Wrist pulley of a vacuum robot, carrying the blade's seat. Depths count from the toothed face's upper end, angles from the blade's heading.

- Belt: 5 mm GT, 9 wide, 32 teeth. Gaps 3 wide, 1.95 deep, one at 5.8°. Peak 6 N m.
- Bearings: two 17 x 26 x 5, at 2.3 to 7.3 and 8.3 to 13.3, outer rings 23 inside.
- A fixed flange, 36 across, reaches 1.8 deep from above. Round it a loose rim with a 40 mm boss, 1.8 high, is pressed in.
- Lower rim: bore 38.1, against the teeth's end; four M2 screws on 43.5, from 11.4°.
- Seat plate: 38 across, at 14.3, with a 26 mm pilot. Four M2.5 screws on 31, from 0°; a 3 mm dowel on 32 at 202.5°, 7 long; M3 screw tips on 32, from 45°, up to 2 deep.

The payload tilts it with 2.4 N m. Baked at 80 °C.

Height is short, so I put both bearings inside the pulley, the lower one partly in the neck below the teeth. A land 1 mm high and 23.5 mm in bore separates their outer rings and touches nothing else. Above them a 40 mm recess, 2.3 deep, lets the teeth rise round the fixed flange and gives the upper rim its seat.

The toothed face is 10 mm long for the 9 mm belt and 49.8 across the tips. Below it a 38 mm neck lets the lower rim slide off, so the belt can be changed with the bearings in place.

The M2 threads come within 0.2 mm of a gap's floor radius, so each stands behind a tooth, where there is 2 mm of metal out to the tip and 1 mm to the gap on either side.

I choose 304. Over a 60 K bake its bore grows about 0.011 mm more than the steel bearings; aluminium's would grow about twice that. The blank is turned from hollow bar, and holes and teeth are cut on the mill.

The part in build123d (millimetres):

```python
"""Wrist hub. The second belt's large pulley; it carries the wrist plate, and its teeth rise round the post's flange."""

import math
from collections import namedtuple
from build123d import *

Bearing = namedtuple("Bearing", "bore outside width balls", defaults=[0])
Belt = namedtuple("Belt", "pitch land back gap relief_d relief_rise")
Groove = namedtuple("Groove", "width depth")
Rim = namedtuple("Rim", "outside seat bore")
Screws = namedtuple("Screws", "standard d length places thread_depth vented", defaults=[0, False])
Stage = namedtuple("Stage", "belt root_teeth tip_teeth belt_teeth belt_w idler timing")
RUNNING_GAP = 0.5
FINE_EDGE = 0.3
SUNK_SCREW = "ISO10642"
PITCH = {2: 0.4, 2.5: 0.45, 3: 0.5, 4: 0.7, 5: 0.8}
CLEARANCE = {2: 2.4, 2.5: 2.9, 3: 3.4, 4: 4.5, 5: 5.5}
DOWEL_D = 3
DOWEL_L = 10
REAM_STOCK, REAM_RUN = 0.2, 0.6  # a reamed hole is drilled this much smaller and deeper
WRIST_D, WRIST_Z, WRIST_PLATE_T = 38, -68.5, 3
WRIST_CIRCLE = 31
BLADE_CIRCLE, BLADE_SCREW_ROOM = 32, 2  # the blade's screws, and the room for their tips in the hub
WRIST_BEARING = Bearing(17, 26, 5, balls=16)
WRIST_HIGH_Z = -56.5
WRIST_LOW_Z = -67.5
WRIST_LAND_D = 23.5
GT5 = Belt(pitch=5, land=0.57, back=1.3, gap=Groove(3, 1.95), relief_d=5, relief_rise=1.5)  # works at 28 N a mm
SECOND_STAGE = Stage(GT5, root_teeth=16, tip_teeth=32, belt_teeth=103, belt_w=9, idler=(140, 8.4), timing=5.8)
SECOND_FACE_Z, SECOND_FACE_H = -54.2, 10
WRIST_FLANGE_D = 54
WRIST_KEEPER_CIRCLE = 43.5
WRIST_RIM = Rim(WRIST_FLANGE_D, 40, 37)


def polar(r, angle):
    return r * math.cos(math.radians(angle)), r * math.sin(math.radians(angle))


def circle(d, count, first=0):
    return [polar(d / 2, first + 360 * k / count) for k in range(count)]


WRIST_KEEPER_SCREWS = Screws(SUNK_SCREW, 2, 6, circle(WRIST_KEEPER_CIRCLE, count=4, first=SECOND_STAGE.timing + 180 / SECOND_STAGE.tip_teeth),
                             thread_depth=4.5, vented=True)  # each behind a tooth
WRIST_SCREWS = Screws(SUNK_SCREW, 2.5, 8, circle(WRIST_CIRCLE, count=4), thread_depth=6, vented=True)
BLADE_SCREWS = Screws(SUNK_SCREW, 3, 6, circle(BLADE_CIRCLE, count=4, first=45), vented=True)
WRIST_DOWEL = polar(BLADE_CIRCLE / 2, 202.5)
DOWNWARD = (Align.CENTER, Align.CENTER, Align.MAX)
FLIP = Rot(180, 0, 0)


def underside(z):
    """A face that looks down."""
    return Pos(0, 0, z) * FLIP


def on(face, points):
    return [Pos(point) * face for point in points]


def half_section(*corners):
    """The half section of a turned piece from its corners (diameter, z) or (diameter, z, chamfer)."""
    spots = [Vector(c[0] / 2, c[1]) for c in corners]
    points = []
    for k, (corner, spot) in enumerate(zip(corners, spots)):
        neighbours = spots[k - 1], spots[(k + 1) % len(spots)]
        points += [spot + (n - spot).normalized() * corner[2] for n in neighbours] if len(corner) == 3 else [spot]
    with BuildSketch(Plane.XZ) as section:
        Polygon(*points, align=None)
    return section.sketch


def drilled(face, points, d, depth):
    with Locations(*on(face, points)):
        Cylinder(d / 2, depth, align=DOWNWARD, mode=Mode.SUBTRACT)


def tapped(face, screws):
    """Blind threads, with the tap drill three pitches deeper."""
    drilled(face, screws.places, screws.d, screws.thread_depth)
    drilled(face, screws.places, screws.d - PITCH[screws.d], screws.thread_depth + 3 * PITCH[screws.d])


def cleared(face, screws, depth):
    drilled(face, screws.places, CLEARANCE[screws.d], depth)


def reamed(face, points, d, depth):
    drilled(face, points, d, depth)
    drilled(face, points, round(d) - REAM_STOCK, depth + REAM_RUN)


def pitch_r(belt, teeth):
    return teeth * belt.pitch / math.tau


def tip_d(belt, teeth):
    return round(2 * (pitch_r(belt, teeth) - belt.land), 2)


def tooth_gaps(belt, teeth, timing=0):
    """Of a pulley, in the plane z = 0."""
    with BuildSketch() as gaps:
        with PolarLocations(tip_d(belt, teeth) / 2, teeth, timing):
            SlotOverall(2 * belt.gap.depth, belt.gap.width)
        with PolarLocations(tip_d(belt, teeth) / 2 + belt.relief_rise, teeth, timing):
            Circle(belt.relief_d / 2)
    return gaps.sketch


belt, teeth, bore, width = SECOND_STAGE.belt, SECOND_STAGE.tip_teeth, WRIST_BEARING.outside, WRIST_BEARING.width
face, recess, high, low = (z - SECOND_FACE_Z for z in (WRIST_Z, WRIST_HIGH_Z, WRIST_HIGH_Z - width, WRIST_LOW_Z + width))
with BuildPart() as hub:
    revolve(half_section(
        (bore, face, FINE_EDGE), (WRIST_D, face, FINE_EDGE), (WRIST_D, -SECOND_FACE_H),
        (tip_d(belt, teeth), -SECOND_FACE_H), (tip_d(belt, teeth), 0), (WRIST_RIM.seat, 0, FINE_EDGE), (WRIST_RIM.seat, recess), (bore, recess, FINE_EDGE),
        (bore, high), (WRIST_LAND_D, high), (WRIST_LAND_D, low), (bore, low)), Axis.Z)
    extrude(tooth_gaps(belt, teeth, SECOND_STAGE.timing), -SECOND_FACE_H, mode=Mode.SUBTRACT)
    tapped(underside(face), WRIST_SCREWS)
    tapped(underside(-SECOND_FACE_H), WRIST_KEEPER_SCREWS)
    cleared(underside(face), BLADE_SCREWS, BLADE_SCREW_ROOM)
    reamed(underside(face), [WRIST_DOWEL], DOWEL_D, DOWEL_L - WRIST_PLATE_T + RUNNING_GAP)

result = hub.part
```
